- Pulls a tool holder into a spindle by spring force, and pushes it out on release. Datum: rear end of the holder's stud when clamped; distances run rearward.
- Gripper: closed fingers with a 6.25 mm bore from 3.7 to 39.7 mm, then an M7x0.75 thread to 49.2 mm, where its rear face lies.
- Shaft: 8.5 mm hole from 50.7 to 53.5 mm.
- Disc springs and their end seats: 8.2 mm bore, from 53.5 to 171.9 mm. They need guiding.
- Abutment: front face at 171.9 mm, M7x0.75 thread 16 mm deep, then a 5 mm hole through which the bar must be held while the joint is tightened.
- Moves 4 mm forward, of which the last 0.4 mm pushes the stud.
- Loads: 1.3 kN tension; 1.6 kN compression if a taper sticks.
- Cleaning air must pass from end to end.
- Turns at 24,000 rpm. 1,500 a year.

One bar does three jobs along its 182.3 mm. The front 36.5 mm is a 6 mm ejector that runs inside the gripper. It ends 3.6 mm short of the clamped stud, so a 4 mm stroke pushes it by 0.4 mm. The middle is an 8.1 mm shank, 0.1 mm under the bore of the discs it guides. The tail carries the abutment.

Both M7x0.75 threads end in reliefs at the shank's shoulders, so gripper and abutment seat on square faces. These reliefs are the smallest sections that carry the full load: 5.95 mm outside and 2 mm inside, or 24.7 mm². They see 53 MPa in tension, and the front one sees 65 MPa when a taper sticks.

42CrMo4 is turned, hardened against the rubbing of the discs, and ground on the shank. A 2 mm hole runs through for the air. At the tail it opens into a hexagon for a 4 mm key, which reaches it through the abutment.

The model, in CadQuery:

```python
"""Drawbar. Its front end is at z = 0, 3.6 mm behind the brief's datum; z runs rearward.

GRIPPER_Z, STACK_Z, DRAWBAR_Z and ABUTMENT_Z count from the taper's gauge line, 47 mm ahead of that datum.
"""

import cadquery as cq

BAR_THREAD = (7, 0.75)
RELIEF = 2.5
TAPER_L = 33
STUD_L = 14
NECK_D = 6
DRAW = 4
EJECT = 0.4
GRIPPER_Z = 40.2
GRIPPER_L = 56
STACK_Z, STACK_L, SPRING_SEAT_L = 103.5, 112.4, 3
DISC_BORE = 8.2
DRAWBAR_Z, ABUTMENT_Z = TAPER_L + STUD_L + DRAW - EJECT, STACK_Z + STACK_L + SPRING_SEAT_L
SHANK_AT = (GRIPPER_Z + GRIPPER_L - DRAWBAR_Z, ABUTMENT_Z - DRAWBAR_Z)
DRAWBAR_D, DRAWBAR_L, EJECTOR_L, BAR_RELIEF, BLOW_D = DISC_BORE - 0.1, SHANK_AT[1] + 14, 36.5, 1.5, 2
HEX_KEY = 4.05
HEX_L = 5
HEX_PILOT = 4.1
HEX_PILOT_L = 7


def turned(*rows):
    """Revolves rows of (diameter, from, to)."""
    points = [(d / 2, z) for d, *places in rows for z in places]
    profile = [(0, points[0][1]), *points, (0, points[-1][1])]
    return cq.Workplane("XZ").polyline(profile).close().revolve(360, (0, 0, 0), (0, 1, 0))


def root(thread):
    """Diameter of the relief behind an outside thread."""
    return thread[0] - 1.4 * thread[1]


def hexagon(across, start, end):
    return (
        cq.Workplane("XY")
        .transformed(offset=(0, 0, start), rotate=(0, 0, 30))
        .polygon(6, across, circumscribed=True)
        .extrude(end - start)
    )


(front, back), d = SHANK_AT, BAR_THREAD[0]
result = (
    turned(
        (NECK_D, 0, EJECTOR_L),
        (d, EJECTOR_L + 0.5, front - BAR_RELIEF),
        (root(BAR_THREAD), front - BAR_RELIEF, front),
        (DRAWBAR_D, front, back),
        (root(BAR_THREAD), back, back + RELIEF),
        (d, back + RELIEF, DRAWBAR_L),
    )
    .faces("<Z or >Z").edges().chamfer(0.5)
    .faces(">Z").workplane(origin=(0, 0, 0)).hole(BLOW_D)  # cleaning air
    .faces(">Z").workplane(origin=(0, 0, 0)).hole(HEX_PILOT, HEX_PILOT_L)
    .cut(hexagon(HEX_KEY, DRAWBAR_L - HEX_L, DRAWBAR_L))
)
```
